An inflated fabric bag covers a robot arm and ends in a drawstring neck. We need the rim that the string closes under, 310 mm across. It lies on a round deck 270 mm in diameter and 8 mm thick, on top of a wider box. The deck has eight M4 threads on a 252 mm circle, the first at 22.5°. Inside that circle, an air outlet in the deck reaches out to 116.4 mm from the centre and must stay open. The bag pulls upward with up to 50 N, at worst all at one place. Fabric and fingers touch the rim, indoors. Yearly need: five.

The string needs a ledge, and the deck already gives the height: a flat ring on top overhangs its edge by 20 mm and leaves an 8 mm groove below. So the collar needs no bend and no lip. I laser-cut it from 6061 sheet and break its edges on the mill so that they do not cut the fabric.

The bore is 236 mm, which clears the air outlet by 1.6 mm and leaves 5.7 mm of metal inside the screw holes. Eight 4.5 mm holes match the deck.

Thickness is 3 mm. If all 50 N pulls on one eighth of the ring, the lever from rim to screws is 29 mm, and 50 × 29 = 1,450 N mm on a section about 95 mm wide gives 10 N/mm². That is far below yield.

The model, in CadQuery:

```python
"""Bag collar."""

import math
import cadquery as cq

CLEAR = {3: 3.4, 4: 4.5, 5: 5.5, 6: 6.6}


def ring_of(count, radius, first=0):
    return [(radius * math.cos(a), radius * math.sin(a)) for a in (math.radians(first + 360 * k / count) for k in range(count))]


COLLAR = 3
COLLAR_D = 310
COLLAR_BORE = 236
COLLAR_SCREWS = ring_of(8, 126, 22.5)


def make_bag_collar():
    return (
        cq.Workplane("XY")
        .circle(COLLAR_D / 2)
        .circle(COLLAR_BORE / 2)
        .extrude(COLLAR)
        .cut(cq.Workplane("XY").pushPoints(COLLAR_SCREWS).circle(CLEAR[4] / 2).extrude(COLLAR))
    )


result = make_bag_collar()
```
